Four leads enter a robot's elbow housing through a straight channel, 42 by 25 mm in section, and dust or weld spatter that follows them would reach a belt drive. This part closes the channel round them. The leads lie in a row on the long centreline. From the channel's middle an 8 mm lead lies at +2 mm, and three 5 mm leads at +9, -5 and -10.5 mm. Their plugs are larger than the leads, so they can't be threaded through close-fitting holes. The leads bend a little with each stroke of the elbow and mustn't chafe. 1,000 a year.

It must fill a cast channel and grip soft leads without rubbing them, which suits closed-cell foam. The block is laser-cut from 20 mm sheet, so there is no mould to pay for.

It is 46 × 33.5 mm when free. In the channel that squeezes it by a quarter across the width and by 4 mm along the length, so it holds itself and takes up the casting's tolerance.

All leads share one slot, 5 mm wide and 24.5 mm long overall, which widens to an 8 mm hole for the thick one. Squeezing the block across its width closes the slot on them and fills the gaps between. A 1 mm cut runs from the slot to one end of the block. The fitter opens it and lays the leads in sideways, so no plug has to pass.

The model, in CadQuery:

```python
"""Harness seal."""

import cadquery as cq

HARNESS_SEAL = (46, 33.5, 20)
SEAL_LANES = {"R power": 9, "wrist signals": 2, "B power": -5, "T power": -10.5}  # the leads' places along its slit

first, last = max(SEAL_LANES.values()), min(SEAL_LANES.values())
result = (
    cq.Workplane("XY")
    .box(*HARNESS_SEAL, centered=(True, True, False))
    .edges("|Z")
    .fillet(3)
    .pushPoints([((first + last) / 2, 0)])
    .slot2D(first - last + 5, 5)
    .cutBlind(HARNESS_SEAL[2])
    .pushPoints([(SEAL_LANES["wrist signals"], 0)])
    .circle(4)
    .cutBlind(HARNESS_SEAL[2])
    .pushPoints([(-HARNESS_SEAL[0] / 2, 0)])
    .rect(HARNESS_SEAL[0], 1)
    .cutBlind(HARNESS_SEAL[2])
)
```
